The fork at the front of a gate ram couples the push rod to the leaf's bracket. Datum: the rod's front end on its axis, z forward.

The rod is 28 mm across, bored 23.5 mm for 38 mm. An 8 mm pin crosses it at z = -9, 30° off level, from upper left to lower right as seen from the leaf. Rain must not get down the bore. The bracket is a level 8 mm plate, rounded to a 15 mm radius about an upright 10 mm pin at z = 25, and it swings as the leaf turns.

Worst load is 2,200 N, push or pull. It lives outdoors for years and nobody will grease it. 20,000 a year.

Bare steel would rust at the pin, so this is 303 stainless, turned from bar at the rod's own 28 mm. A shoulder meets the rod's end and takes the push directly; the cross pin carries only the pull, at 2,200 / (2 x 50) = 22 MPa in shear.

The 11 mm slot leaves 3 mm in all beside the plate. Its root is round and lies 20 mm behind the bracket's pin, so the 15 mm radius can swing. The pivot hole is 10.2 mm. Beside it the two arms keep about 149 mm² between them: 15 MPa.

The spigot is 23 mm long and 0.06 mm under the bore. Behind the cross pin it has a groove for a 20 x 2 mm O-ring, squeezed by about a sixth, which keeps water out of the rod. The ring has to pass the rod's cross holes on the way in, so it goes in greased.

The part in CadQuery (millimetres):

```python
"""Fork."""

import cadquery as cq

PIN_TO_PIN = 720
PIVOT_D = 10.2  # takes the 10 mm pins of the gate brackets
ROD_D, ROD_END = 28, 695
ROD_SEAT = 23.5
FORK_L, SLOT_W, SLOT_ROOT = 37, 11, 5
FORK_SPIGOT, RING_AT, RING_W, RING_ROOT = 23, -19, 2.7, 20.2  # groove for an O-ring 20 x 2
PIN_D = 8
PIN_BACK = 9
PIN_ANGLE = 30


def turned(*profile):
    """A round body from its (diameter, z) corners."""
    return (
        cq.Workplane("XZ")
        .polyline([(d / 2, z) for d, z in profile])
        .close()
        .revolve(360, (0, 0), (0, 1))
    )


FORK_TAIL = [(ROD_SEAT - 2, -FORK_SPIGOT), (ROD_SEAT - 0.06, 1 - FORK_SPIGOT), (ROD_SEAT - 0.06, 0), (ROD_D - 1, 0), (ROD_D, 0.5)]
FORK_HEAD = [(ROD_D - 3, FORK_L), (ROD_D, FORK_L - 2.5)]

ring_groove = (
    cq.Workplane("XY", origin=(0, 0, RING_AT - RING_W / 2))
    .circle(ROD_D / 2)
    .circle(RING_ROOT / 2)
    .extrude(RING_W)
)
slot = (
    cq.Workplane("YZ")
    .center(0, SLOT_ROOT + FORK_L / 2 + SLOT_W / 2)
    .slot2D(FORK_L + SLOT_W, SLOT_W, 90)
    .extrude(ROD_D, both=True)
)
pivot = (
    cq.Workplane("XZ", origin=(0, 0, PIN_TO_PIN - ROD_END))
    .circle(PIVOT_D / 2)
    .extrude(ROD_D / 2, both=True)
)
cross_pin = (
    cq.Workplane("YZ", origin=(0, 0, -PIN_BACK))
    .circle(PIN_D / 2)
    .extrude(ROD_D / 2, both=True)
    .rotate((0, 0, 0), (0, 0, 1), -PIN_ANGLE)
)

fork = (
    turned((0, -FORK_SPIGOT), *FORK_TAIL, *FORK_HEAD[::-1], (0, FORK_L))
    .cut(ring_groove)
    .cut(slot)
    .cut(pivot)
    .cut(cross_pin)
)

result = fork
```
